Nine electrical units in a rover's sealed rear bay share one base, fitted out through the open top. There is no fan: heat from the motor controller and two converters must leave through the steel floor. Positions (x, y) are from the base's centre.

- Four M8 studs, 16 long, stand on the floor at (±123, ±149).
- The bay is 336 wide at the floor, but its open top only 276, between the frame's top rails; at least 340 is free lengthwise.
- Units weigh 2.3 kg in all. Each has two 3 mm ears, held by M4 x 8 screws from above:
  - x = 60: y = 139, -39
  - x = 98 and x = 30: y = -65, -143
  - x = -16: y = -36, -108
  - x = -24: y = 144, 32
  - x = -15: y = 18, -22
  - x = -82: y = 127, 25, 10, -92
  - x = -76: y = -106, -154
- The floor is sealed and may not be drilled.
- 60 a year.

Heat and threads settle this one. The plate lies flat on the floor and spreads the heat of three warm units over its whole area, so it is aluminium, and since nobody can hold a nut underneath, it is tapped.

At 6 mm thick it gives M4 more than a diameter of thread. An M4 x 8 screw through a 3 mm ear enters 5 mm and ends 1 mm short of the floor, so the plate stays flat on it. The M8 studs still stand 10 mm proud, enough for a lock nut.

It measures 270 x 322, which leaves 3 mm to each side on its way down through the open top, and at least 5 mm from the outermost M4 hole to the edge. The corners are rounded to 6 mm.

The four stud holes are 10 mm, to pass the wider foot of a welded stud. A laser cuts the outline; the eighteen M4 holes are drilled and tapped afterwards. 5052 sheet is soft, but these screws carry little.

The part in build123d (millimetres):

```python
"""Power plate. Its top face is z = 0 and its centre lies at y = 472: take 472 from each y here to get the brief's."""

from build123d import *

SKIN_T = 3
TUB_T = 1.5
PLATE_T = 6
TUBE = 30
DECK_Z = 520
STOP_RING_T = 1.2
RIVET_NUT_HEAD = 1.5
UPRIGHT_L = 130
FRAME_TOP = DECK_Z - SKIN_T - STOP_RING_T - RIVET_NUT_HEAD
LOWER_TOP = FRAME_TOP - TUBE - UPRIGHT_L
FLOOR_Z = LOWER_TOP + TUB_T
POWER_PLATE, POWER_Y, POWER_STUDS = (270, 322), 472, (246, 298)
MOUNT_H = 20
WELD_STUD_HOLE = 10  # clears the flange of a weld stud M8
POWER_TOP, TRAY_TOP = FLOOR_Z + PLATE_T, FLOOR_Z + MOUNT_H + PLATE_T
EAR = 12
UNITS = {  # where it stands; width, length, height; its sockets
    "Motor controller": ((60, 522, POWER_TOP), (110, 166, 50), ((-36, -62), (36, -62), (30, 60), (-10, 60), (-40, 10))),
    "Main fuse": ((98, 368, POWER_TOP), (34, 66, 30), ((0, -20), (0, 20))),
    "Charge fuse": ((-16, 400, POWER_TOP), (24, 60, 24), ((0, -18), (0, 18))),
    "Contactor": ((30, 368, POWER_TOP), (60, 66, 50), ((16, 8), (-16, 8), (0, -22))),
    "Fuse block": ((-24, 560, POWER_TOP), (36, 100, 28), ((0, -40), (0, -24), (0, -8), (0, 8), (0, 24), (0, 40))),
    "Steering relay": ((-15, 470, POWER_TOP), (30, 28, 28), ((0, 7), (0, -7))),
    "24 V converter": ((-82, 431, POWER_TOP), (60, 90, 35), ((10, 30), (-10, -30))),
    "Radio stop": ((-76, 342, POWER_TOP), (60, 36, 40), ((-16, 0), (16, 0))),
    "12 V converter": ((-82, 548, POWER_TOP), (60, 90, 30), ((0, 30), (16, -30), (-4, -30))),
    "Computer": ((72, -372, TRAY_TOP), (112, 100, 45), ((40, 35), (-40, 0), (30, -35), (-10, -35), (12, 35), (-14, 35))),
    "Router": ((96, -502, TRAY_TOP), (66, 90, 26), ((6, 20), (-18, -28), (22, -2), (22, -28), (-18, 0))),
    "Modem": ((22, -502, TRAY_TOP), (60, 80, 24), ((0, -28), (0, 10))),
    "Radio receiver": ((-116, -490, TRAY_TOP), (30, 50, 14), ((0, 14), (0, -14))),
    "Steering driver": ((-60, -505, TRAY_TOP), (70, 76, 28), ((-22, 20), (16, 20), (0, -24))),
}


def corners_of(size, at=(0, 0)):
    return [(at[0] + u * size[0] / 2, at[1] + v * size[1] / 2) for u in (1, -1) for v in (1, -1)]


def ear_screws(top):
    """The two screws of each unit that stands at this height."""
    return [(x, y + side * (length + EAR) / 2) for (x, y, z), (_, length, _), _ in UNITS.values() if z == top for side in (1, -1)]


with BuildPart() as plate:
    with BuildSketch():
        with Locations((0, POWER_Y)):
            RectangleRounded(*POWER_PLATE, 6)
    extrude(amount=-PLATE_T)
    with Locations(*corners_of(POWER_STUDS, (0, POWER_Y))):
        Hole(WELD_STUD_HOLE / 2)
    with Locations(*ear_screws(POWER_TOP)):
        Hole(2)  # M4

result = plate.part
```
